- Supports the outer corner of a treadmill's side board, which people step on.
- y is measured from the machine's middle plane, z from the board's underside.
- It is welded to the side of a steel tube 30 mm high, whose face is at y = 642 and whose top is at z = 0.
- The board is 12 mm laminate. A countersunk M8 x 20 screw comes down through it at y = 725; the board's edge is at y = 797.
- Worst case is a 135 kg person on that edge: 1,350 N.
- The board must lie flat, with no nut to hold from below.
- The deburring drum takes pieces up to 300 mm. 100 a year.

A small cantilever, laser-cut from 16 mm S355. The thickness comes from the screw: the M8 thread goes straight into the plate's upper edge, with 4 mm of steel on either side, so no nut is needed.

At the tube the rib has the tube's full 30 mm height, and 1,350 x 155 / 2,400 gives 87 MPa. From there it tapers to 12 mm at y = 750, following the falling moment. The tight spot is the threaded section, 16 mm high with 8 mm of width left. If the board passes nothing to its other supports, it sees 1,350 x 72 / 349 = 279 MPa, under S355's 355 but too much for mild steel.

The top edge is straight and flush with the tube, so the welds go on the sides and below. At 108 mm long it fits the deburring drum.

The model, in CadQuery:

```python
"""End rib, drawn lying flat: x runs outward from the machine's middle plane (the brief's y), y upward from the board's underside (its z)."""

import cadquery as cq

BOX_Y = (582, 644)
END_RIB_Y = 750
BOARD_RIB_T = 16
BOARD_RIB_H = 32
RIB_TIP = (25, 12)
OUTRIGGER = (60, 30, 3)

root = BOX_Y[0] + OUTRIGGER[0]
rib = (
    cq.Workplane("XY")
    .polyline([(root, 0), (root, -OUTRIGGER[1]), (END_RIB_Y, -RIB_TIP[1]), (END_RIB_Y, 0)])
    .close()
    .extrude(BOARD_RIB_T / 2, both=True)
)
bore = cq.Workplane("XZ").moveTo(END_RIB_Y - RIB_TIP[0], 0).circle(8 / 2).extrude(BOARD_RIB_H)

result = rib.cut(bore)
```
